- Front piece of the M5 head on a hand-held air gun for blind rivet nuts. It holds the nut still while an M5 screw, turning through it, draws the nut shut.
- Datum: the floor of the gun's socket, where the head rests. Distances run forward.
- Socket: hexagon 21.15 mm across flats from 5 to 20.5 mm; behind that, a 24.8 mm wide groove to 2.5 mm, then a round 21.15 mm bore.
- Two 5 mm balls at 12.5 mm, on opposite flats, lock the head, reaching in to 9.75 mm from the axis. Released, they can move out 0.95 mm; pulling the head must push them.
- Inside: a 15 mm thrust washer seated at 26 mm and a turning 16.3 mm driver, kept in by a 1 mm wire ring at 2.2 mm.
- Nut face at 45.5 mm.
- Worst case: the screw, of class 12.9, breaks. It bears 10 N m at most. Its head turns on a needle thrust bearing, almost without friction, so only its strength limits the pull: 14.2 mm² × 1,220 N/mm² = 17 kN.
- 500 nuts a shift; 4,000 pieces a year.

Two loads pass through this piece: 17 kN from thrust washer to nut, and 10 N m from nut to socket. I turn it from 21 mm hexagon bar, so the flats that fit the socket are there from the start. The steel is 42CrMo4, hardened to 50 HRC after milling so that the teeth last.

Thirty V grooves, 0.4 mm deep, grip the nut. The front has only a 5.2 mm hole for the screw, because the pull runs through this length. Behind the washer's seat only torque is left, so the bore can open to 16.5 mm for the driver.

The ball groove is 0.75 mm deep in the flats and leaves a 1.5 mm wall. Its rear flank slopes at 35 degrees and cams the released balls outward.

The rear end is turned to 20.8 mm, since hexagon corners would not enter the round part of the socket. A groove in the bore's mouth takes the wire ring.

CAD program (FreeCAD, mm):

```python
"""Nosepiece. Its z runs back from the nut face, so the socket's floor is at z = 45.5.

The X_ values run back from the front face of the gun's body; on that scale the socket's floor is at -53.
"""

import FreeCAD as App
import Part
from FreeCAD import Vector
from math import cos, pi, radians, sin, tan

NECK_D = 29.5
X_SOCKET_FLOOR = -53
X_HEX_END = -58
X_BALLS = -65.5
BALL_D = 5
RAMP = 35
WIRE_D = 1
X_TIP = -98.5
TIP_D = 14
NOSE_AF = 21
NOSE_CONE = 20
TIP_TEETH, TOOTH_DEPTH = 30, 0.4
NOSE_CORNERS = NOSE_AF / cos(pi / 6)
NOSE_LENGTH = X_SOCKET_FLOOR - X_TIP
X_THRUST, HEAD_BORE, X_HEAD_RING = -79, 16.5, -55.2  # the bore takes the 16.3 mm driver, and a wire ring in its mouth keeps all in
THRUST_HOLE = 5.2


def ramp(d0, d1, angle=RAMP):
    """The length of a cone between two diameters."""
    return (d1 - d0) / 2 / tan(radians(angle))


def half_section(outline):
    """What lies between a turned outline and its axis."""
    rows = [(0, outline[0][1]), *outline, (0, outline[-1][1]), (0, outline[0][1])]
    return Part.Face(Part.makePolygon([Vector(d / 2, 0, z) for d, z in rows]))


def turn(outline):
    return half_section(outline).revolve(Vector(0, 0, 0), Vector(0, 0, 1), 360)


def hexagon(across_flats, start, end):
    r = across_flats / 2 / cos(pi / 6)
    points = [Vector(r * cos(k * pi / 3), r * sin(k * pi / 3), start) for k in range(6)]
    return Part.Face(Part.makePolygon(points + points[:1])).extrude(Vector(0, 0, end - start))


NOSE_HEX_END, THRUST_SEAT, BALLS_AT = X_HEX_END - X_TIP, X_THRUST - X_TIP, X_BALLS - X_TIP
NOSE_D, BALL_GROOVE_D, BALL_GROOVE = NOSE_CORNERS + 0.2, NECK_D - 2 * BALL_D, (BALLS_AT - 1.5, BALLS_AT + 0.9)
NOSEPIECE = [(TIP_D, 0), (NOSE_D, NOSE_CONE),
             (NOSE_D, BALL_GROOVE[0] - ramp(BALL_GROOVE_D, NOSE_D, 60)), *[(BALL_GROOVE_D, z) for z in BALL_GROOVE], (NOSE_D, BALL_GROOVE[1] + ramp(BALL_GROOVE_D, NOSE_D)),
             (NOSE_D, NOSE_HEX_END), (NOSE_AF - 0.2, NOSE_HEX_END + 1), (NOSE_AF - 0.2, NOSE_LENGTH - 1.3), (NOSE_AF - 2, NOSE_LENGTH)]
NOSEPIECE_BORE = [(THRUST_HOLE, 0), (THRUST_HOLE, THRUST_SEAT), (HEAD_BORE - 1, THRUST_SEAT),
                  (HEAD_BORE, THRUST_SEAT + 0.5), (HEAD_BORE, NOSE_LENGTH)]
HEAD_RING_GROOVE = [(HEAD_BORE + WIRE_D, X_HEAD_RING - X_TIP - 0.55 * WIRE_D),
                    (HEAD_BORE + WIRE_D, X_HEAD_RING - X_TIP + 0.55 * WIRE_D)]

nose = turn(NOSEPIECE).common(hexagon(NOSE_AF, 0, NOSE_LENGTH))
nose = nose.cut(turn(NOSEPIECE_BORE))
nose = nose.cut(turn(HEAD_RING_GROOVE))

notch = Part.Face(Part.makePolygon([
    Vector(2, -TOOTH_DEPTH, 0),
    Vector(2, TOOTH_DEPTH, 0),
    Vector(2, 0, TOOTH_DEPTH),
    Vector(2, -TOOTH_DEPTH, 0),
])).extrude(Vector(TIP_D / 2, 0, 0))
for k in range(TIP_TEETH):
    nose = nose.cut(notch.rotated(Vector(0, 0, 0), Vector(0, 0, 1), 360 * k / TIP_TEETH))

result = nose.removeSplitter()
Part.show(result)
```
